Inside the arm's middle link two hydraulic cylinders meet at one steel cross tube, 50 mm in diameter. We need the plates that tie their pins to that tube, one on each side of the cylinders' eyes.

Taking the tube's centre as zero, along the link: the elbow cylinder's rod pin is 107 mm toward the elbow, and the wrist cylinder's foot pin is 50.35 mm the other way. Both pins are 20 mm and lie on one line with the tube. Each has a neck of 20.04 mm under its head, a drive fit in the plate there, so that the eye turns on the pin and not the pin in the plates. The eyes are 25 mm wide and swing between the plates.

At 140 bar the elbow cylinder pushes with 17.6 kN and the wrist cylinder with 11.3 kN, each shared by the pair of plates. As the elbow folds, its cylinder's push turns from along the link to square across it. Two a robot makes 24 a year.

One plate that holds both pins keeps their spacing in a single cut, and passes part of one cylinder's force straight to the other instead of through the tube. It is laser-cut from 7.94 mm S355, which welds to the tube without special care. A laser can't hold the pins' drive fit, so their holes are cut 1 mm small. Once both plates are welded to the tube, the holes are drilled and reamed in line to 20 H7, the size drawn; the necks then grip by 0.02 to 0.04 mm.

The folded elbow governs. Then 8.8 kN pushes across each plate, 82 mm from the tube's edge, and bends its 57 mm height there to about 170 MPa, half of what S355 yields at. Bearing at the pin is only 8,800/(20 × 7.94) = 55 MPa.

The outline is a band drawn round three circles: 20 mm radius at the pins, 31 mm at the tube. The tube's hole is 50.2 mm, so that the tube slips in for welding. About 15 mm of plate remains between it and the nearer pin.

CAD program (build123d, mm):

```python
"""Jib lug."""

import math
from build123d import *

T8 = 7.94
WELD_GAP = 0.2
JIB_L = 660
TRAVEL = 110
NOSE_R = 31
TUBE_D = 50
EYE_PIN = 20
LEVER = 107  # from the elbow's hinge to its cylinder's rod pin, and from that pin to the tube
LEVER_X = LEVER * math.sin(math.radians(TRAVEL / 2))
HAND_FOOT = 415
CUT = Mode.SUBTRACT


def sin(angle):
    return math.sin(math.radians(angle))


def cos(angle):
    return math.cos(math.radians(angle))


def polar(radius, angle, centre=(0, 0)):
    return centre[0] + radius * cos(angle), centre[1] + radius * sin(angle)


def belt_line(wheels):
    """The face that a taut band round circles (x, y, radius) encloses, counter-clockwise."""
    pairs = list(zip(wheels, wheels[1:] + wheels[:1]))
    normals = [math.degrees(math.atan2(b[1] - a[1], b[0] - a[0]) - math.acos((a[2] - b[2]) / math.dist(a[:2], b[:2]))) for a, b in pairs]
    edges = []
    for k, (a, b) in enumerate(pairs):
        wrap = (normals[k] - normals[k - 1]) % 360
        edges.append(Edge.make_three_point_arc(*(polar(a[2], normals[k - 1] + wrap * f, a) for f in (0, 0.5, 1))))
        edges.append(Edge.make_line(polar(a[2], normals[k], a), polar(b[2], normals[k], b)))
    return Face(Wire(edges))


def holes(diameter, points):
    with Locations(*points):
        Circle(diameter / 2, mode=CUT)


eyes = [(-LEVER, 0, EYE_PIN), (0, 0, TUBE_D), (JIB_L - HAND_FOOT - LEVER_X - LEVER, 0, EYE_PIN), (0, 0, TUBE_D)]

with BuildPart() as plate:
    with BuildSketch():
        add(belt_line([(x, y, NOSE_R if d == TUBE_D else EYE_PIN) for x, y, d in eyes]))
        for x, y, d in eyes:
            holes(d + WELD_GAP * (d == TUBE_D), [(x, y)])
    extrude(amount=T8)

result = plate.part
```
